- Encloses a 1.5 kW servo motor on the side of a welding robot.
- Datum: the motor's axis, and the machined face that the motor is screwed to. That face is 192 mm in diameter.
- The motor is 100 mm square, its corners reach 67 mm from the axis, and it stands 168 mm out. Its leads reach 66 mm from the axis.
- A grease plug in the face, straight below the axis, reaches 73 mm from it and stands 4 mm out. The cover must enclose it too.
- Four M4 threads in the face on a 176 mm circle, 90° apart, the first 56.25° above horizontal.
- The leads enter through a channel in the face. A rubber block in it, 80 to 94 mm from the axis, stands 0.3 mm proud and must be pressed down.
- Exposed to spatter and to knocks from workpieces; removed for service.
- Yearly need: 1,500.

A round cup clears the square motor on all sides, and its shape suits spinning. At 1,500 a year that needs a few simple formers, one for each stage of so deep a cup, rather than deep-drawing dies. DC01 stretches well and withstands spatter, which would mark a plastic cover.

The inside is 156 mm in diameter and 174 mm deep. That leaves about 11 mm beside the motor's corners, 12 mm beside the leads, 5 mm beside the grease plug and 6 mm at the end. The 1.5 mm wall turns into the end through a 14 mm inside radius, which helps the metal flow and stiffens the cup against knocks.

A flange of 188 mm diameter stays within the machined face. It carries four 4.5 mm holes on the 176 mm circle and reaches over the rubber block, so tightening the screws also seals the leads. The finish is powder coating.

The part in CadQuery (millimetres):

```python
"""Shoulder motor cover. Its flange lies on the machined face at z = 0; z points out along the motor's axis, and y down."""

import cadquery as cq

CUP_SHEET, CUP_CORNER = 1.5, 14
d, depth, flange = 156, 174, 188

r, t = d / 2, CUP_SHEET

# A half section, revolved.
shell = (
    cq.Workplane("XZ")
    .moveTo(0, depth)
    .lineTo(r - CUP_CORNER, depth)
    .tangentArcPoint((r, depth - CUP_CORNER), relative=False)
    .lineTo(r, 2 + t)
    .tangentArcPoint((r + 2 + t, 0), relative=False)
    .lineTo(flange / 2, 0)
    .lineTo(flange / 2, t)
    .lineTo(r + t + 2, t)
    .tangentArcPoint((r + t, t + 2), relative=False)
    .lineTo(r + t, depth - CUP_CORNER)
    .tangentArcPoint((r - CUP_CORNER, depth + t), relative=False)
    .lineTo(0, depth + t)
    .close()
    .revolve(360, (0, 0), (0, 1))
)

holes = (
    cq.Workplane("XY", origin=(0, 0, -1))
    .polarArray(176 / 2, -56.25, 360, 4)
    .circle(4.5 / 2)
    .extrude(CUP_SHEET + 1)
)

result = shell.cut(holes)
```
